- The tilting shell of a robot's single large eye; one a year. Datum: the eye's centre, with x to the robot's left, y backward, z up.
- It turns ±30° about x inside a ring of 42 mm inner radius.
- Right pivot: a shoulder screw, 4 mm with an M3 thread, whose shoulder ends at x = -40.5.
- Left: an 8 mm square-backed journal comes in along x and joins a servo's output at x = 37.
- A second servo faces forward, its output tip at the centre, and rolls a camera.
- Both servos: case 23 x 12 x 16 mm below the ears, ears 32 mm long with holes 28 mm apart, output tip 14 mm above the ears' underside and 6 mm from the case's end.
- A front ring closes the eye from y = -13 forward; its lip reaches 2 mm into the shell.
- Three leads of 2.2 mm leave at the back.
- Servo torque 0.2 N m; indoors.

A sphere of 82 mm keeps 1 mm off the ring at every tilt. The loads are small, so a 2.5 mm wall is enough. I cut it off flat 13 mm in front of the centre. The opening is 72 mm wide inside, which lets both servos in and the unsintered powder out.

The mounts grow from the wall. The roll servo drops from the front into a pocket with 0.3 mm of play and is screwed by its ears into 1.8 mm pilots. That pocket ends 3 mm behind the case, at y = 33. Its lower corners lie 37.8 mm from the centre there, and the wall begins at 38.5 mm, so the wall stays whole. A pocket that ran on 8 mm, to y = 38, would break through low at the back, in a slot 12.6 mm wide and 2 to 3 mm high. There is no straight way for a driver to the tilt servo, which faces sideways, so it rests on a shelf just under its case and is glued.

On the right, an 11 mm boss thickens the wall for an M3 insert. On the left, an 8.3 mm hole clears the journal. A 9 mm hole, behind and above, gives the three leads room to flex.

Shell, pocket, shelf and boss in one piece make this a job for sintered PA12.

The model, in build123d:

```python
"""Eyeball."""

from build123d import *

X, Y, Z = (1, 0, 0), (0, 1, 0), (0, 0, 1)
UP = Z
FRONT = (0, -1, 0)
OUT = X
IN = (-1, 0, 0)
LEFT = 1
PLAY = 0.3  # between a sintered face and what moves on it
EYE = (0, -98, 56)  # the eye's centre in the robot's head, for the pan servo only; this part is drawn about that centre
INSERTS = {3: (0.5, 5, 4, 5.5, 0.6), 4: (0.7, 8, 5.6, 7.1, 0.8), 5: (0.8, 8, 6.4, 7.9, 1.1), 6: (1, 10, 8, 9.5, 1.3)}  # thread: pitch, length, hole, head, head's height
IRON_REACH = 70  # a straight way for the tip that melts an insert in
EYEBALL_D = 82
EYE_WALL = 2.5
EYE_SPLIT = -13
EYE_BOSS = 50.5
EYE_LEADS = (-0.45, 0.8, 0.4)
TRUNNION_D = 8
TILT_TIP = 37
SPLINE_DEPTH = 3
SERVO = (23, 12, 16)
SERVO_AXIS = 6
SERVO_EARS = 28
SERVO_TIP = 14


def sided(point, side):
    x, y, z = point
    return Vector(side * x, y, z)


def spot(at, axis, out=None, side=LEFT):
    """A place with its z along axis and its x toward out."""
    z = sided(axis, side).normalized()
    x = sided(out or (Y if abs(z.X) > 0.9 else X), side)
    x = x if z.cross(x).length > 1e-3 else z.cross(Vector(1, 2, 3))
    return Plane(sided(at, side), x_dir=x - z * x.dot(z), z_dir=z).location


PAN_OUTPUT = spot((0, 0, SPLINE_DEPTH - EYE_BOSS), UP, FRONT)  # the tips of three servos: pan, which is outside this part, then tilt and roll
TILT_OUTPUT, ROLL_OUTPUT = spot((TILT_TIP, 0, 0), OUT, FRONT), spot((0, 0, 0), FRONT, UP)
PAN_SERVO, TILT_SERVO, ROLL_SERVO = (place * Pos(0, 0, -SERVO_TIP) for place in (Pos(EYE) * PAN_OUTPUT, TILT_OUTPUT, ROLL_OUTPUT))
EYE_PIVOT = spot((0.5 - EYEBALL_D / 2, 0, 0), IN)


def rod(d, start, end, x=0, y=0):
    return Solid.make_cylinder(d / 2, end - start, Plane((x, y, start)))


def block(x0, x1, y0, y1, z0, z1):
    return Solid.make_box(x1 - x0, y1 - y0, z1 - z0, Plane((x0, y0, z0)))


def turning(*points):
    """The solid of revolution about z of the outline (radius, z). A third number rounds that corner."""
    outline = Face(Wire.make_polygon([(r, 0, z) for r, z, *_ in points]))
    for r, z, radius in (point for point in points if len(point) == 3):
        outline = outline.fillet_2d(radius, outline.vertices().sort_by_distance((r, 0, z))[:1])
    return Solid.revolve(outline, 360, Axis.Z)


def insert_seat(thread, far):
    """(Radius, z) of an insert's hole, up to z = 0. Its head stops in a counterbore: on the far face of a fork, or else under the screw's shoulder."""
    _, length, hole, head, high = INSERTS[thread]
    if far:
        return [(0, -length - IRON_REACH), (head / 2 + 0.2, -length - IRON_REACH), (head / 2 + 0.2, high - length), (hole / 2, high - length), (hole / 2, 0)]
    return [(0, -length - 3), (hole / 2, -length - 3), (hole / 2, -high), (head / 2 + 0.2, -high), (head / 2 + 0.2, 0)]


def insert_room(thread, reach=1):
    """An open seat for an insert, and the way to it."""
    r = INSERTS[thread][3] / 2 + 0.2
    return turning(*insert_seat(thread, False)[:-1], (r, reach), (0, reach))


def servo_holes():
    middle = SERVO_AXIS - SERVO[0] / 2
    return [(middle - SERVO_EARS / 2, 0), (middle + SERVO_EARS / 2, 0)]


def servo_seat():
    """A block round a servo, and its pocket, ear recess and pilot holes. The pocket ends 3 behind the case, short of the shell's wall."""
    (length, width, depth), (far, _), (near, _) = SERVO, *servo_holes()
    solid = block(far - 5, near + 5, -width / 2 - 3, width / 2 + 3, -depth - 2, 0.5)
    return solid.fillet(3, solid.edges().filter_by(Axis.Z)), [
        block(SERVO_AXIS - length - PLAY, SERVO_AXIS + PLAY, -width / 2 - PLAY, width / 2 + PLAY, -depth - 3, 1), block(far - 2.8, near + 2.8, -width / 2 - 0.6, width / 2 + 0.6, 0, 30),
        *[rod(1.8, -6, 1, x, y) for x, y in servo_holes()]]


r, (solid, hollows) = EYEBALL_D / 2, servo_seat()
with BuildPart() as inside:
    add([ROLL_SERVO * solid, block(7, r, EYE_SPLIT + 2.5, r, -SERVO[1] / 2 - 3, -SERVO[1] / 2 - 0.05), spot((0, 0, 0), IN) * rod(11, r - 8, r)])
    Sphere(r - 1, mode=Mode.INTERSECT)
with BuildPart() as ball:
    Sphere(r)
    Sphere(r - EYE_WALL, mode=Mode.SUBTRACT)
    add(inside.part)
    add(block(-r, r, -r, EYE_SPLIT, -r, r), mode=Mode.SUBTRACT)
    add([*(ROLL_SERVO * hollow for hollow in hollows), EYE_PIVOT * insert_room(3, 2), spot((0, 0, 0), OUT) * rod(TRUNNION_D + PLAY, r - 5, r + 1)], mode=Mode.SUBTRACT)
    add(TILT_SERVO * block(-SERVO_EARS, SERVO_EARS / 2, -SERVO[1] / 2 - 2, SERVO[1] / 2 + 0.05, -SERVO[2] - 2.3, 1 - SERVO[2] / 2), mode=Mode.SUBTRACT)
    add(spot((0, 0, 0), EYE_LEADS) * rod(9, r - 6, r + 1), mode=Mode.SUBTRACT)

result = ball.part
```
